The plastic top cover of a warehouse vehicle has a round opening, 564 mm across, through which a turning deck rises, and people rest a hand beside it with up to 100 N. This part bears the cover along half of that opening, so 200 are needed a year. From the opening's axis and the top of the welded steel frame, the cover's flat underside lies 21.6 mm up; the frame's four 30 mm square tubes have their centre lines 318 mm to left and right and 315 mm to front and rear, and the deck's skirt, 555 mm across, moves up and down inside.

The cover needs a line of support close to its opening, carried by tubes that form a square. A strip on edge does this with little material: S235, 2 mm thick and 21.5 mm high, laser-cut and rolled so that its inner face runs about 308 mm from the axis. A ring cut from plate would waste its whole middle.

At that radius each half stands on three of the four tubes, which begin 303 and 300 mm from the axis, and it clears the skirt by 30 mm. It is welded to the tubes and painted with them. Its height leaves 0.1 mm under the cover, so the cover rests on it almost at once.

Between two tubes it spans about 325 mm. With its ends welded, 100 N bends it by 100 x 325 / 8 = 4.1 N m, or 26 MPa; the twist from its curve comes on top. Each end stops 1.5 mm short of the middle, so two halves meet with a 3 mm gap above a tube.

The model, in CadQuery:

```python
"""Cover hoop."""

import math
import cadquery as cq

TRIM_T = 2
HOOP_R, HOOP_H = 308, 21.5  # bears the top cover round its opening
RING_FLAT = 3


def half_ring(inside, thickness, height):
    """A strip rolled to half a ring, open toward +y; its upper edge lies on z = 0."""
    outside = inside + thickness
    flat = RING_FLAT / 2
    # the middle of each quarter bend lies at (+-mid, -mid)
    mid_in = flat + (inside - flat) * math.sqrt(0.5)
    mid_out = flat + (outside - flat) * math.sqrt(0.5)
    return (
        cq.Workplane("XY")
        .moveTo(-flat, -outside)
        .lineTo(flat, -outside)
        .threePointArc((mid_out, -mid_out), (outside, -flat))
        .lineTo(inside, -flat)
        .threePointArc((mid_in, -mid_in), (flat, -inside))
        .lineTo(-flat, -inside)
        .threePointArc((-mid_in, -mid_in), (-inside, -flat))
        .lineTo(-outside, -flat)
        .threePointArc((-mid_out, -mid_out), (-flat, -outside))
        .close()
        .extrude(-height)
    )


hoop = half_ring(HOOP_R, TRIM_T, HOOP_H)

result = hoop
```
